A tie rod ends in a ball joint that must stand clear above a flat steel lever. This piece sits between the two, on the M20 screw that clamps the ball to the lever with 30 kN. The ball's lower flat, 24.5 mm across with a 20 mm bore, lies 12.5 mm above the lever. The joint's body is 50 mm in diameter, and its underside is 16 mm above the lever; it tilts a little as the arm moves. The rod pulls sideways with up to 1.2 kN, at 25 mm above the lever. A product has two of these joints, which makes 120 pieces a year.

The ball's flat is the tight spot. Only a ring between the screw's hole and 24 mm can press on it, about 120 mm², so 30 kN gives some 250 MPa. Bright 11SMnPb30 bar stands that, and it cuts fast on the lathe. Friction under that clamp holds about 4.5 kN against the rod's 1.2.

Below, the lever is softer and the rod's pull tips the piece, so I make the body 28 mm in diameter. Over the last 2 mm it tapers to 24 mm, which keeps its rim within the ball's flat. The joint's body then has 3.5 mm of air below it to tilt.

The height is 12.5 mm and the bore 20.5 mm. The piece is turned from the bar, parted off and faced, as both ends must be parallel. The lower rim has a 0.5 mm chamfer.

The model, in FreeCAD:

```python
"""Rod spacer."""

import FreeCAD as App
import Part
from FreeCAD import Vector

CLEAR = {3: 3.4, 4: 4.5, 5: 5.5, 6: 6.6, 8: 9, 10: 11, 12: 13.5, 16: 17, 20: 20.5}  # clearance holes
SPINDLE_Z = 1665
ROD_Z = 1690
ROD_BALL_W = 25
SPACER_H = ROD_Z - ROD_BALL_W / 2 - SPINDLE_Z


def half_section(outside, bore=None):
    """The face to revolve about z, from (diameter, z) lists that both rise."""
    bore = bore or [(0, outside[0][1]), (0, outside[-1][1])]
    points = [Vector(d / 2, 0, z) for d, z in outside + bore[::-1]]
    return Part.Face(Part.makePolygon(points + points[:1]))


ROD_SPACER = [(27, 0), (28, 0.5), (28, SPACER_H - 2), (24, SPACER_H)]
ROD_SPACER_BORE = [(CLEAR[20], 0), (CLEAR[20], SPACER_H)]

result = half_section(ROD_SPACER, ROD_SPACER_BORE).revolve(Vector(0, 0, 0), Vector(0, 0, 1), 360)
Part.show(result)
```
